Please close the shoulder housing of a rental robot arm against coolant mist (IP54). The part shows, and it gets knocked in vans.

Use the round opening's axis as z, outward; zero is where the housing's two axes cross. The housing is 208 mm across at z = 0. Its rim is a slanted plane, z = 50.1 − 0.488 y. On the rim lies foam 3 mm thick, which must end up at 2 mm and no less.

Four M4 threads wait in flat lugs inside the rim:

| x, y | Lug at z |
|---|---|
| 0, 91 | 2.5 |
| ±91, 0 | 46.5 |
| 0, −89 | 90.5 |

Boards, plugs and leads fill a radius of 80 up to z = 84. The technician opens the part with a hex key from outside, often. Volume: 600 a year.

A deep, rounded shell with screw seats at three heights suits injection moulding. I choose grey PC-ABS for its toughness, with 3 mm walls. Coolants that carry amines or oils can crack it where it is strained. So before the mould is cut, bent bars of it must stand in the coolants that the robot will meet; if they craze, the cap needs another blend, such as PC-PBT, tested the same way. The mould opens along z and parts on the slanted rim. The flank has one degree of draft and a crown that closes from 208 to 194 at the face, at z = 107. The face has a shallow round recess.

Each screw sits in a notch open to face and flank, so a key reaches it. The seats are at z = 56, 75 and 102, which keeps the screws to 60, 35 and 20 mm. A sealing washer goes under each head.

The slanted rim runs close under the short screw's notch. A seat at z = 101 would leave only 1.0 mm of plastic at the flank, too little for a part that gets knocked. The seat at z = 102 leaves 2.0 mm, keeps the 20 mm screw, and its head still lies 0.5 mm below the face.

Below each seat a tube runs down to the housing's lug. It takes the screw's force and keeps the foam near 2 mm, provided that the screw is tightened to 0.5 N m and no more. That gives about 620 N, or 16 MPa on the 39 mm² at the foot of the longest tube. At about 1.6 N m, which a hand on a hex key easily reaches, the plastic there yields and the foam is squeezed further. The technician therefore needs a torque-limiting hex key.

Even at 0.5 N m the plastic gives a little: at a modulus of about 2300 MPa the longest tube gets 0.27 mm shorter, the side ones 0.14 mm and the short one 0.06 mm. If the tubes ended level with the lugs, the foam beside the longest one would therefore end up at about 1.8 mm, which is too thin. So the tubes are longer at the foot by 0.3, 0.15 and 0.1 mm, in the same order; the tightened screws then leave the foam at 2 mm. The three long tubes are cored out to avoid thick plastic. The short one is left solid round its screw hole and is 1 mm slimmer, which leaves more room for foam outside it.

The model, in CadQuery:

```python
"""Shoulder cap."""

import math
import cadquery as cq

CAP_GAP = 2
SLIM_TUBE = 1  # the tube of a cap's short screw isn't cored out, and is so much slimmer than the others
WASHER_D = {2.5: 5, 3: 6, 4: 8}  # ISO 7092 in nylon; they seal the screws that open to the inside
CLEAR = {2.5: 2.9, 3: 3.4, 4: 4.5, 5: 5.5, 6: 6.6, 8: 9, 10: 11}


class Shoulder:
    """The sizes of the shoulder module that shape its cap. Barrel A carries the cap; barrel B is the other one."""

    belly = 208  # the housing's diameter at z = 0
    rim_y, rim_slant = -52, 30
    cap_tilt, cap_face, cap_top, cap_round, cap_wall = 4, 107, 194, 3, 3
    recess, recess_blends = (128, 76, 7), (15, 15)  # diameters at its rim and floor, and depth; blends at rim and floor
    cap_screw, cap_circle = 4, 182
    notches = (56, 75, 102)  # height of the screw seats along the cap's axis: away from barrel B, at the sides, toward it
    tube_give = (0.3, 0.15, 0.1)  # the tubes under these seats are so much longer at the foot, because the tightened screws shorten them
    short_inset = 2  # the short screw, toward barrel B, stands so far inside the circle that the gasket runs on outside it


def polar(r, angle):
    return r * math.cos(math.radians(angle)), r * math.sin(math.radians(angle))


def ring_of(circle, count, start=0):
    return [polar(circle / 2, start + 360 * k / count) for k in range(count)]


def lug(spot, wide, reach, z0, z1, taper=0):
    """A round at spot, drawn out by reach away from the z axis."""
    angle = math.degrees(math.atan2(spot[1], spot[0]))
    dx, dy = polar(reach / 2, angle)
    return (
        cq.Workplane("XY", origin=(spot[0] + dx, spot[1] + dy, z0))
        .slot2D(reach + wide, wide, angle)
        .extrude(z1 - z0, taper=taper)
    )


def rim_in_cap(m, lift=0):
    """The slanted face between housing and cap, in the cap's own axes: z runs out through its face, y points away from barrel B."""
    y, z = polar(-m.rim_y, 90 + m.cap_tilt)
    ny, nz = polar(1, 90 - m.rim_slant + m.cap_tilt)
    return cq.Plane(origin=(0, y + lift * ny, z + lift * nz), xDir=(1, 0, 0), normal=(0, ny, nz))


def rim_height(m, y, lift=0):
    """Where the rim lies along the cap's axis."""
    rim = rim_in_cap(m, lift)
    return rim.origin.z - (y - rim.origin.y) * rim.zDir.y / rim.zDir.z


def cap_radius(m, z):
    """The cap's flank: one degree of draft, and a crown that closes in toward the face."""
    crown = (m.belly - m.cap_top) / 2 - m.cap_face / 57
    return m.belly / 2 - z / 57 - crown * (z / m.cap_face) ** 2


def slimmer(spot):
    """By how much the tube at this place is slimmer."""
    return SLIM_TUBE if spot[1] < -abs(spot[0]) else 0


def spot_face(m, spot):
    return 2 * m.cap_screw + 4 - slimmer(spot)


def cap_screws(m):
    """For each screw: its place, its seat in the cap, the spot face in the housing."""
    out = []
    for (x, y), seat, inset in zip(ring_of(m.cap_circle, 4, 90), (*m.notches, m.notches[1]), (0, 0, m.short_inset, 0)):
        y += inset
        face = math.floor(rim_height(m, y + spot_face(m, (x, y)) / 2 - 0.5)) - 0.5
        out.append(((x, y), seat, face))
    return out


def cap_body(m, wall=0):
    """The cap's outer body, or with a wall the room inside it; both run on past the rim."""
    low, top = rim_height(m, m.belly / 2) - 8 - wall, m.cap_face - wall
    wide, floor, deep = m.recess
    slope = wall * math.tan(math.atan2(deep, (wide - floor) / 2) / 2)
    shoulder = (cap_radius(m, top) - wall, top)
    recess_rim = (wide / 2 + slope, top)
    recess_floor = (floor / 2 + slope, top - deep)
    profile = (
        cq.Sketch()
        .arc((cap_radius(m, 0) - wall, 0), (cap_radius(m, top / 2) - wall, top / 2), shoulder)
        .segment(recess_rim)
        .segment(recess_floor)
        .segment((0, top - deep))
        .segment((0, low))
        .segment((m.belly / 2 - wall - low / 57, low))
        .close()
        .assemble()
    )
    for (x, z), radius in (
        (shoulder, max(m.cap_round - wall, 0.6 * wall)),
        (recess_rim, m.recess_blends[0] - wall),
        (recess_floor, m.recess_blends[1] + wall),
    ):
        profile = profile.reset().vertices(cq.selectors.NearestToPointSelector((x, z, 0))).fillet(radius)
    return cq.Workplane("XZ").placeSketch(profile.reset()).revolve(360, (0, 0, 0), (0, 1, 0))


def drafted(spot, d, z0, z1, draft=0.6):
    """A round that has diameter d at z0 and widens toward z1."""
    height = abs(z1 - z0)
    cone = cq.Solid.makeCone(
        d / 2,
        d / 2 + height * math.tan(math.radians(draft)),
        height,
        cq.Vector(*spot, z0),
        cq.Vector(0, 0, math.copysign(1, z1 - z0)),
    )
    return cq.Workplane(obj=cone)


def cap_notches(m):
    """Notches for the screw heads, open to the flank."""
    return [lug(spot, WASHER_D[m.cap_screw] + 0.3, max(cap_radius(m, seat) - math.hypot(*spot), 1), seat, m.cap_face + 1, -1) for spot, seat, face in cap_screws(m)]


def cap_columns(m):
    """Inside the cap: the wall round each notch. The short screw's reaches the rim, and leaves no slit beside its tube."""
    wide, reach = WASHER_D[m.cap_screw] + 0.3 + 1.6 * m.cap_wall, (m.belly - m.cap_circle) / 2
    return [lug(spot, wide, reach, seat - m.cap_wall - 2 * slimmer(spot), m.cap_face, -1) for spot, seat, face in cap_screws(m)]


def cap_tubes(m):
    """They stand on the housing's lugs, so that the screws squeeze the gasket no further."""
    gives = (*m.tube_give, m.tube_give[1])
    return [drafted(spot, 2 * m.cap_screw + 1.6 - slimmer(spot), face - give, seat - 0.5) for (spot, seat, face), give in zip(cap_screws(m), gives)]


def cap_bores(m):
    """The long tubes are cored out up to a floor under the screw's head."""
    cored = [drafted(spot, CLEAR[m.cap_screw] + 1.1, seat - m.cap_wall, face - 1, 0.5) for spot, seat, face in cap_screws(m) if seat - face > 20]
    return cored + [drafted(spot, CLEAR[m.cap_screw], seat + 0.5, face - 1 if seat - face <= 20 else seat - m.cap_wall - 0.5, 0.5) for spot, seat, face in cap_screws(m)]


def cap_room(m):
    """The cap's inside; the columns meet face and flank in a round of half the wall"""
    hollow, columns = cap_body(m, m.cap_wall), cap_columns(m)
    skin = hollow.shells().val()
    room = hollow
    for column in columns:
        room = room.cut(column)

    def meets_skin(edge):
        """Whether a column and the hollow's skin meet in this edge."""
        middle = cq.Vertex.makeVertex(*edge.positionAt(0.5).toTuple())
        return middle.distance(skin) < 0.01 and any(middle.distance(column.val()) < 0.01 for column in columns)

    return room.edges().filter(meets_skin).fillet(m.cap_wall / 2)


m = Shoulder

below_rim = cq.Workplane(rim_in_cap(m, CAP_GAP)).rect(2 * m.belly, 2 * m.belly).extrude(-m.belly)

cap = cap_body(m).cut(cap_room(m)).cut(below_rim)
for tube in cap_tubes(m):
    cap = cap.union(tube)
for tool in cap_notches(m) + cap_bores(m):
    cap = cap.cut(tool)

result = cap
```
